The fixed part of a flat drone motor carries the wound stator and the two 5 x 13 x 4 mm ball bearings of its shaft. Heights count from the mounting face: a pilot of 16.7 mm stands 1.2 mm into the part, and four M3 screws on a 25 mm circle reach 4 mm in; the bearings lie at 2 to 6 and 18 to 22 mm, a 7 mm clip that holds the shaft turns under the lower one at 1.3 to 1.9 mm, the stator (17 mm bore, 10 mm long, coils 2.5 mm beyond each end) starts at 9 mm, and a spinning ring of 57 mm outside diameter starts at 6 mm. Thrust is 35 N in either direction and torque 0.7 N m at up to 6,000 rpm; cooling air must enter here, three 2 mm leads leave at one side, and 400 are needed a year.

Bearing seats and stator seat must be concentric, so this is a turned part, in 7075, with windows and threads milled afterwards.

The tube is 16.96 mm outside, for a bonded stator. Over 10 mm of length the bond sees 82 N on 534 mm², 0.15 MPa. Each bearing is pressed in from its own end against a shoulder, where the bore narrows to 11 mm, so thrust is carried both ways. The wall round the upper bearing is 2 mm.

The foot is 38 mm wide and dishes out to a 57 mm rim only 1.2 mm thick. Its top lies at 5.4 mm, 0.6 mm under the spinning ring, and leaves 5.4 mm of thread for the screws. A 20 mm shoulder lifts the stator to 9 mm, so the coils clear the floor by 1.1 mm.

Four curved windows between 15 and 26 mm radius let air in. One is cut open to the rim for the leads.

The part in build123d (millimetres):

```python
"""Motor base. A dished foot with four cooling windows, one of them open for the leads, and the tube for stator and bearings. The mounting face lies at z = 7."""

import math
from build123d import *

MOUNT_TOP = 7
MOTOR_D, MOTOR_PCD = 57, 25
FOOT_D, BASE_RIM, BASE_TOP, STATOR_PLAY = 38, 11.2, 12.4, 0.04
BASE_WINDOW_R, BASE_WINDOW_W, BASE_WINDOW_ARC, BASE_NOTCH = 20.5, 11, 28, 19
STATOR_BORE = 17
STATOR_Z = 16
BEARING_D = 13
BEARING_W = 4
BEARING_Z = (9, 25)
BEARING_SEAT = BEARING_D - 0.005
TUBE_TOP, STATOR_SHOULDER, BASE_BORE = BEARING_Z[1] + BEARING_W, 20, 11
CLIP_ROOM = 17
ON_FLOOR = (Align.CENTER, Align.CENTER, Align.MIN)


def sin(a):
    return math.sin(math.radians(a))


def cos(a):
    return math.cos(math.radians(a))


def circle_of(radius, count, start=0):
    return [(radius * cos(start + 360 * k / count), radius * sin(start + 360 * k / count)) for k in range(count)]


def outline(points, plane=Plane.XY, radius=0):
    """A polygon, drawn anticlockwise, with rounded corners."""
    turn = sum(a[0] * b[1] - a[1] * b[0] for a, b in zip(points, [*points[1:], points[0]]))
    with BuildSketch(plane, mode=Mode.PRIVATE) as sketch:
        Polygon(*(points if turn > 0 else points[::-1]), align=None)
        if radius:
            fillet(sketch.vertices(), radius)
    return sketch.sketch


def turned(points, mode=Mode.ADD):
    """Revolves a profile of (radius, z) about z."""
    revolve(outline(points, Plane.XZ), Axis.Z, mode=mode)


def rods(places, d, low, high, mode=Mode.ADD, plane=Plane.XY):
    with Locations(*(plane.location * Pos(x, y, low) for x, y in places)):
        Cylinder(d / 2, high - low, align=ON_FLOOR, mode=mode)


def bores(places, d, low, high, plane=Plane.XY):
    rods(places, d, low, high, Mode.SUBTRACT, plane)


def block(x, y, z, mode=Mode.ADD):
    """A box between the pairs of limits."""
    with Locations((x[0], y[0], z[0])):
        Box(x[1] - x[0], y[1] - y[0], z[1] - z[0], align=(Align.MIN,) * 3, mode=mode)


def about(size):
    return -size / 2, size / 2


MOTOR_SCREWS = circle_of(MOTOR_PCD / 2, 4, 45)

seat, rim, tube = BEARING_SEAT / 2, MOTOR_D / 2, (STATOR_BORE - STATOR_PLAY) / 2
with BuildPart() as part:
    turned([(CLIP_ROOM / 2, MOUNT_TOP), (FOOT_D / 2, MOUNT_TOP), (rim, BASE_RIM), (rim, BASE_TOP), (STATOR_SHOULDER / 2, BASE_TOP),
            (STATOR_SHOULDER / 2, STATOR_Z), (tube, STATOR_Z), (tube, TUBE_TOP - 0.4), (tube - 0.4, TUBE_TOP), (seat + 0.3, TUBE_TOP), (seat, TUBE_TOP - 0.3),
            (seat, BEARING_Z[1]), (BASE_BORE / 2, BEARING_Z[1]), (BASE_BORE / 2, BEARING_Z[0] + BEARING_W), (seat, BEARING_Z[0] + BEARING_W),
            (seat, BEARING_Z[0] + 0.3), (seat + 0.3, BEARING_Z[0]), (CLIP_ROOM / 2, BEARING_Z[0])])
    with BuildSketch(Plane.XY.offset(MOUNT_TOP)):
        for k in range(4):
            SlotArc(Edge.make_circle(BASE_WINDOW_R, start_angle=90 * k - BASE_WINDOW_ARC / 2, end_angle=90 * k + BASE_WINDOW_ARC / 2), BASE_WINDOW_W)
    extrude(amount=STATOR_Z - MOUNT_TOP, mode=Mode.SUBTRACT)
    block((BASE_WINDOW_R, rim), about(BASE_NOTCH), (MOUNT_TOP, BASE_TOP), Mode.SUBTRACT)
    bores(MOTOR_SCREWS, 3, MOUNT_TOP, STATOR_Z)

result = part.part
```
